- Joins a tray table above a machine's deck to the sliding cross plate below it, through a slot in the deck.
- Datum: table underside, on the slot's centreline; X outward, Y along the slot, Z up. All in mm.
- Table: two M3 screws from above at X −10, Y ±40.
- Cross plate: its top is at Z −45, solid for Y 20 to 50 on both sides. An upright tab has its outer face at X −1 and two M4 screws from inside at Y ±9, Z −32.
- Deck slot: 7 wide, 422 long, between Z −12.5 and −14. The bracket travels ±153 in it and is dropped in from above, complete.
- Load on each: 23 N down, 13 N along Y.
- Damp, dusty room; egg may drip through the slot.
- 800 pieces a year.

An angle does this job with one bend: a flange under the table and a leg down through the slot. I cut it from 2 mm DC01 and zinc plate it against drips.

The slot leaves 422 − 306 = 116 mm for the leg's length. I use 100, so 8 mm stays free at each end of the travel. The leg is 45 high and stands on the cross plate, which takes the weight directly; the M4 screws hold it to the tab and carry the push along Y.

The screws come from inside, so the leg has holes for clinch nuts that sit on its outer face. Leg and nut together are 4 thick and pass the 7 mm slot. The flange has two more such holes for the table's M3 screws.

With 23 N acting 10 mm from the leg's middle, the bend sees 230 / 67 = 3.4 MPa. Along Y the leg works as a 100 mm deep plate.

The model, in build123d:

```python
"""Table bracket."""

from functools import cache
from build123d import *

RIGHT = (1, 0, 0)
LEFT = (-1, 0, 0)
DOWN = (0, 0, -1)
SIDES = (-1, 1)
STANDING = (Align.CENTER, Align.CENTER, Align.MIN)
THIN, THICK, HEAVY, COVER_T = 1.5, 2, 3, 1
CLINCH = {3: (4.2, 6.3, 1.5), 4: (5.4, 7.9, 2), 5: (6.4, 8.7, 2)}  # self-clinching nuts: hole, body, height
BASE_H = 50
FOOT_H = 12
DECK = FOOT_H + COVER_T + BASE_H
CEILING = DECK - THIN
DECK_SLOT_X = 124
TABLE_Z = DECK + 12.5
TABLE_SCREW_X = 114
TABLE_SCREW_Y = 40
SUPPORT_H = 20
ROD_Z = CEILING - SUPPORT_H
BUSH_L = 30
BUSH_H = 11
BUSH_Y = 35
CROSS_W, CROSS_Z = 2 * BUSH_Y + BUSH_L, ROD_Z - BUSH_H - HEAVY
TAB_SCREW_Y = 9
TAB_SCREW_Z = 16
BRACKET_H = TABLE_Z - CROSS_Z - HEAVY


def aim(at, z, x=None):
    """A place whose z axis points along z."""
    return Location(Plane(at, x_dir=x, z_dir=z))


def holes(d, depth, along, mouths):
    """Plain holes from their mouths along one direction."""
    with Locations(*[aim(mouth, along) for mouth in mouths]):
        Cylinder(d / 2, depth, align=STANDING, mode=Mode.SUBTRACT)


def brick(xs, ys, zs, mode=Mode.ADD):
    with Locations((sum(xs) / 2, sum(ys) / 2, sum(zs) / 2)):
        Box(*(abs(b - a) for a, b in (xs, ys, zs)), mode=mode)


def span(width, middle=0):
    return middle - width / 2, middle + width / 2


def profile(corners, plane=Plane.XY):
    """A sketch through corners (x, y), or (x, y, radius) where they are rounded."""
    turning = sum(a[0] * b[1] - b[0] * a[1] for a, b in zip(corners, corners[1:] + corners[:1]))
    with BuildSketch(plane) as outline:
        Polygon(*[c[:2] for c in corners[::1 if turning > 0 else -1]], align=None)
        for x, y, radius in (c for c in corners if len(c) == 3):
            fillet(outline.vertices().sort_by_distance((x, y, 0))[0], radius)
    return outline.sketch


def mirrored(half):
    """The corners of an outline that is symmetric in x."""
    return half + [(-c[0], *c[1:]) for c in half[::-1]]


def sheet_edge(at, out, inside):
    """The edge where a flat ends: its middle on the outer face, the way out of the flat, and the side that it folds to."""
    return Plane(at, x_dir=Vector(out).cross(Vector(inside)), z_dir=inside)


def after_bend(edge, t, angle):
    """The plane of the leg that follows a bend on that edge."""
    return Plane(edge.location * Pos(0, 0, 2 * t) * Rot(angle, 0, 0) * Pos(0, 0, -2 * t))


def bend(edge, width, t, angle=90):
    """A bend on a sheet's edge; gives the plane of the leg that follows."""
    section = Plane(edge.location * Pos(0, 0, t / 2) * Rot(90, 0, 0)) * Face.make_rect(width, t)
    revolve(section, Axis(edge.from_local_coords((0, 0, 2 * t)), edge.x_dir), angle)
    return after_bend(edge, t, angle)


def leg(root, width, length, t, corner=0):
    """A rectangular flat after a bend; gives its far edge."""
    tip = (width / 2, length, corner) if corner else (width / 2, length)
    extrude(profile(mirrored([(width / 2, 0), tip]), root), t)
    return Plane(root.location * Pos(0, length, 0))


@cache
def make_table_bracket():
    """Origin: on top, over the outer face of the leg that passes the deck's slot."""
    outer = DECK_SLOT_X + THICK / 2
    with BuildPart() as bracket:
        brick((-20, -2 * THICK), span(CROSS_W), (-THICK, 0))
        leg(bend(sheet_edge((-2 * THICK, 0, 0), RIGHT, DOWN), CROSS_W, THICK), CROSS_W, BRACKET_H - 2 * THICK, THICK, 2)
        holes(CLINCH[3][0], THICK, DOWN, [(TABLE_SCREW_X - outer, j * TABLE_SCREW_Y, 0) for j in SIDES])
        holes(CLINCH[4][0], THICK, LEFT, [(0, j * TAB_SCREW_Y, CROSS_Z + TAB_SCREW_Z - TABLE_Z) for j in SIDES])
    return bracket.part


result = make_table_bracket()
```
